We need the lower deck of a small quadcopter, the piece that everything else is fixed to. Measure from the centre of the flight boards, x forward, y left, in mm.

- Boards: M3 on a 30.5 square or M2 on a 20 square, centred at 0, 0.
- Four arms lie on top, each held by M3 screws at (±24.7, ±17.1) and (±27.7, ±5.3). They run out towards motors at (±50, ±64.4).
- Deck posts take M3 screws at (64.9, ±15.5) and (-60.9, ±7.5).
- Two upright camera plates, 2 thick, stand at y ±10.6. Each has a tab 6 long and 2.8 deep, centred at x 72, and must not rattle.

Worst load: 20 N down on one arm, 39 mm beyond its motor. The craft is weight-sensitive. Quantity: 3,000 a year.

This plate has to locate arms, posts, boards and camera from one datum, so every hole and slot goes straight through and is routed in one set-up from phenolic sheet. Phenolic also insulates the boards.

It is 3 mm thick, so the 2.8 mm camera tabs end inside it. Their slots are 7.2 x 2.1 mm with round ends. The square corners of a 6 x 2 mm tab wedge in those ends, which stops the rattle without glue.

The outline is about 46 mm wide at the arm roots, to carry each arm as far out as it can. It narrows to 28.4 mm amidships, where no arm bears. Windows along both sides of the centre line take out weight and leave a spine between them. The windows' corners have a 1.1 mm radius for a 2 mm cutter. M3 holes are 3.2 mm, and the M2 board holes are 2.8 mm.

The part in FreeCAD (millimetres):

```python
"""Main plate."""

import math

import FreeCAD as App
import Part
from FreeCAD import Vector

MAIN_T = 3
CAMERA_T = 2
CORNER_R = 1.1  # inside corners, for a 2 mm router bit
M3_CLEAR = 3.2
FRONT_POST, REAR_POST = (64.9, 15.5), (-60.9, 7.5)
ROOT_SCREWS = [(24.7, 17.1), (27.7, 5.3)]
BOARD_PATTERNS = [(30.5, M3_CLEAR), (20, 2.8)]  # pitch and hole: 30.5 x 30.5 M3 and 20 x 20 M2 flight stacks
MAIN_HALF = [(-60.3, 0, 2.5), (-62, 3, 2), (-67.3, 5.6, 1.5), (-63.8, 12.6, 3), (-50, 12.7, 14), (-41.5, 10.5, 18),
             (-32.3, 12.5, 1.5), (-32.3, 21, 1.5), (-23.4, 23.5, 1.5), (-21.3, 19.9, CORNER_R), (-14.5, 19.7, 5),
             (-4, 14.2, 3), (4, 14.2, 3), (14.5, 19.7, 5), (21.3, 19.9, CORNER_R), (23.4, 23.5, 1.5), (32.3, 21, 1.5),
             (32.3, 14.7, CORNER_R), (58.2, 12.9, 1.5), (61.3, 20.5, 4), (74, 17.8, 14), (81.2, 9.3, 1.5),
             (77.7, 6.8, 1.5), (79.3, 0, 10)]
MAIN_WINDOWS = [[(-55.5, 1.5), (-46.5, 1.6), (-43.3, 7.1), (-55.5, 6.6)],
                [(-44.8, 1.7), (-32.8, 2), (-33.2, 7.4), (-41.8, 7)],
                [(-22.7, 2.4), (-16.9, 2.4), (-16.9, 8.2), (-22.7, 8.2)],
                [(17.8, 2.4), (24.8, 2.4), (24.8, 9.1), (17.8, 9.4)],
                [(33, 1.9), (42, 1.7), (38.3, 8), (30.4, 8.6)],
                [(43.3, 1.6), (52, 1.4), (49.4, 7.2), (40.2, 7.8)],
                [(53.3, 1.4), (62.5, 1.4), (61, 6.2), (50.7, 6.9)],
                [(66, 1.6), (75.2, 1.6), (73.2, 6), (64.2, 8)]]
STACK_VENT = [(6.6, 0), (11.4, -4.6), (11.4, 4.6)]
CAMERA_GAP = 19.2  # for a 19 mm micro camera with M2 side screws
CAMERA_Y = (CAMERA_GAP + CAMERA_T) / 2
TAB_X = 72
TAB_L = 6
TAB_SLOT_L, TAB_SLOT_W = TAB_L + 1.2, CAMERA_T + 0.1  # the tab's corners wedge in the slot's round ends


def mirrored(points):
    """Each point, and its twin on the right side."""
    return [(x, side * y) for x, y in points for side in (1, -1)]


def whole(half):
    """Both sides of a symmetric outline."""
    return half + [(x, -y, r) for x, y, r in reversed(half) if y]


def profile(corners):
    """The face within rounded corners."""
    points = [Vector(c[0], c[1], 0) for c in corners]
    arcs = []
    for i, corner in enumerate(corners):
        radius = corner[2] if len(corner) > 2 else CORNER_R
        point = points[i]
        back = (points[i - 1] - point).normalize()
        ahead = (points[(i + 1) % len(points)] - point).normalize()
        inward = (back + ahead).normalize()
        half_angle = back.getAngle(ahead) / 2
        setback = radius / math.tan(half_angle)
        arcs.append((point + back * setback,
                     point + inward * (radius / math.sin(half_angle) - radius),
                     point + ahead * setback))
    edges = []
    for i, (start, middle, end) in enumerate(arcs):
        edges.append(Part.Arc(start, middle, end).toShape())
        edges.append(Part.LineSegment(end, arcs[(i + 1) % len(arcs)][0]).toShape())
    return Part.Face(Part.Wire(edges))


def slot(x, y, length, width):
    """The face of a round-ended slot along X, centred on x, y."""
    r = width / 2
    dx = length / 2 - r
    a, b = Vector(x - dx, y - r, 0), Vector(x + dx, y - r, 0)
    c, d = Vector(x + dx, y + r, 0), Vector(x - dx, y + r, 0)
    return Part.Face(Part.Wire([
        Part.LineSegment(a, b).toShape(),
        Part.Arc(b, Vector(x + length / 2, y, 0), c).toShape(),
        Part.LineSegment(c, d).toShape(),
        Part.Arc(d, Vector(x - length / 2, y, 0), a).toShape(),
    ]))


up = Vector(0, 0, MAIN_T)
plate = profile(whole(MAIN_HALF)).extrude(up)

cutters = [profile(window).extrude(up) for window in MAIN_WINDOWS]
cutters.append(slot(TAB_X, CAMERA_Y, TAB_SLOT_L, TAB_SLOT_W).extrude(up))
cutters += [cutter.mirror(Vector(0, 0, 0), Vector(0, 1, 0)) for cutter in cutters]

vent = profile(STACK_VENT).extrude(up)
for angle in (0, 90, 180, 270):
    cutters.append(vent.rotated(Vector(0, 0, 0), Vector(0, 0, 1), angle))

for x, y in mirrored([FRONT_POST, REAR_POST, *ROOT_SCREWS, *[(-x, y) for x, y in ROOT_SCREWS]]):
    cutters.append(Part.makeCylinder(M3_CLEAR / 2, MAIN_T, Vector(x, y, 0)))
for pitch, hole in BOARD_PATTERNS:
    for x, y in mirrored([(-pitch / 2, pitch / 2), (pitch / 2, pitch / 2)]):
        cutters.append(Part.makeCylinder(hole / 2, MAIN_T, Vector(x, y, 0)))

result = plate.cut(cutters)
Part.show(result)
```
